Each drive unit of our cart has a welded wheel frame: a floor plate, 370 long in the direction of travel and 25 thick, with a side plate at each edge. Two cross walls stiffen it. Please design that wall.

Datum is the middle of the floor plate's top.
- The side plates' inner faces are at ±150 across.
- A sprung plate moves up and down inside, out to 166 fore and aft; the floor ends at 185.
- Wheels push up with 19 kN at 330 to each side; take the load from above at the middle.
- An M12 jack screw, 84 to one side and 65 up, presses a gearbox away from the frame to tension its chain, and may have to hold 6 kN.

Two walls a frame, two frames a cart, 30 carts: 120 a year.

The wall works as a rib. Wheel load bends the frame with 19 kN x 330 mm = 6.3 kN m. Two walls, 85 high and 15 thick, together with the floor plate, have a second moment of 806 cm⁴, which gives 67 MPa at their top edge.

The jack screw sets the thickness as well. Its thread is cut straight into the wall, and 15 mm is 1.25 times its diameter. If the wall spanned only between the side plates, 6 kN at 66 mm from one end would bend it with 0.31 kN m, or 113 MPa through the hole. S355 takes both.

At 15 mm it fits between 170 and 185, 4 mm clear of the moving plate. It is 300 long, to be welded to both side plates and the floor. Laser cutting gives the outline, and tapping is the only other work.

The part in FreeCAD (millimetres):

```python
"""Frame wall. The origin is the middle of its inner face, 170 fore or aft of the brief's datum and 42.5 above it; X runs across, Y up and Z outward."""

import FreeCAD as App
import Part
from FreeCAD import Vector

WHEEL_D = 300
AXLE_Z = WHEEL_D / 2
PLATE_T = 25
FRAME_IN = 150
FRAME_LOW = 60
WALL_T = 15
WALL_H = 85
FLOOR_TOP = FRAME_LOW + PLATE_T
JACK_Y = 84

wall = Part.makeBox(2 * FRAME_IN, WALL_H, WALL_T, Vector(-FRAME_IN, -WALL_H / 2, 0))
hole = Part.makeCylinder(12 / 2, WALL_T + 2, Vector(-JACK_Y, AXLE_Z - FLOOR_TOP - WALL_H / 2, -1))

result = wall.cut(hole)
Part.show(result)
```
